A sheet-metal bin for full tubes hangs by its end flanges in an opening of a 15 mm aluminium deck that falls at 30°, and this part stands on the deck just below the lower flange to keep the bin from creeping downhill. The flange is 85 mm wide and 1.2 mm thick and lies flat on the deck; bin and tubes weigh up to 3.7 kg, which pushes along the slope with 3.7 x 9.81 x sin 30° = 18 N. The operator lifts the bin straight out several times an hour and drops it back by feel, so nothing may reach over the flange or catch a sleeve; four a year.

With 18 N to hold, a plain bar does the job: 95 x 14 x 12 mm, milled from 6061-T6.

The bar meets the flange over 80 mm of its width, so the bin cannot turn about a single point. At 12 mm it is ten times as high as the flange, and a bin put back carelessly does not ride over it. Its face is upright with no lip, so the bin lifts straight out.

Two M5 screws, 71 mm apart, go down into the deck. Their heads are sunk so that nothing stands up to catch a sleeve. The 10 mm counterbores set the width, since 14 mm leaves 2 mm of metal on each side. The upright corners are rounded to 2 mm for the same sleeves and hands.

A solid bar could not be screwed down, and nothing else holds it against the 18 N. So it has two 5.5 mm through holes on its centre line, 12 mm from either end, each with a 10 mm counterbore 5.5 mm deep from the top. The 5 mm high heads lie 0.5 mm below the top, on 6.5 mm of metal.

The model, in CadQuery:

```python
"""Bin stop: x runs down the slope from the face toward the flange, y across it from the deck's front edge, z up from the deck. BIN_Y gives the bin's two sides."""

import cadquery as cq

BIN_Y = (97, 192)
SCREW_Y = (BIN_Y[0] + 22, BIN_Y[1] - 2)  # 12 from either end of the bar

result = (
    cq.Workplane("XY", origin=(0, BIN_Y[0] + 10, 0))
    .box(14, BIN_Y[1] - BIN_Y[0], 12, centered=False)
    .edges("|Z")
    .fillet(2)
    .faces(">Z")
    .workplane(origin=(0, 0, 12))
    .pushPoints([(7, y) for y in SCREW_Y])
    .cboreHole(5.5, 10, 5.5)  # M5, its head sunk
)
```
